A robot's front carries an ultrasonic distance sensor that must not stand out from the skin, where it would be knocked. Design the mount that sinks it in. Depths are from the skin at the sensor's centre.

- The skin is 3 mm ABS with a round hole of 72 mm. It leans back toward the top, by about 2 mm at the hole's upper edge.
- Sensor: head 40 mm across and 14 high, on an M18 stem 22 mm long, fixed with a 3 mm rubber washer and a 4 mm nut from behind.
- The head's face is to lie level with the skin, and its wide beam must stay clear.
- It is seen by the public and painted like the skin.
- 300 a year, with no money for a mould.

Without a mould, 300 pieces a year suit powder printing, so the bezel is PA12, painted afterwards.

It is a shallow funnel. Its floor lies 14 mm deep, the height of the sensor's head, which brings the face level with the skin. From 42 mm at the floor the funnel opens to 66 mm at the front, so nothing stands ahead of the beam. The floor is 3 mm thick, which leaves enough stem for washer and nut, and its hole is 18.5 mm.

The rim is 71.2 mm across, 0.4 mm smaller than the hole all round, for glue. It runs from 0.5 mm proud to 6 mm deep. As the skin leans back 2 mm at the top, a rim only as deep as the sheet would miss part of the joint there.

A closer rim is too tight for its hole. Powder printing holds about 0.3 mm either way across this size and paint adds 0.1 mm, so a rim drawn at 71.8 mm can come out at 72.2 mm and not go in. At 71.2 mm it comes out at 71.6 mm at most, which leaves at least 0.2 mm all round for glue.

The part in build123d (millimetres):

```python
"""Ring bezel."""

import math
from build123d import *

COVER_WALL = 3
STEM_HOLE = 18.5
RING_D = 72
GLUE_GAP = 0.4  # all round; printing and paint can take half of it


def outline(corners):
    """A face from corners (u, v) or (u, v, radius)."""
    face = Face(Wire.make_polygon([c[:2] for c in corners]))
    for c in corners:
        if len(c) > 2 and c[2]:
            face = face.fillet_2d(c[2], [min(face.vertices(), key=lambda v: math.hypot(v.X - c[0], v.Y - c[1]))])
    return face if face.normal_at().Z > 0 else -face


def turned(profile, place=Location(), mode=Mode.ADD):
    """Revolves a half section of (diameter, z) or (diameter, z, radius) about z."""
    revolve(place * (Plane.XZ * outline([(c[0] / 2, *c[1:]) for c in profile])), Axis.Z.located(place), mode=mode)


rim = RING_D - 2 * GLUE_GAP
with BuildPart() as bezel:
    turned([(rim, 0.5), (rim - 5, 0.5), (42, -14), (STEM_HOLE, -14), (STEM_HOLE, -14 - COVER_WALL), (44, -14 - COVER_WALL), (rim, -6)])

result = bezel.part
```
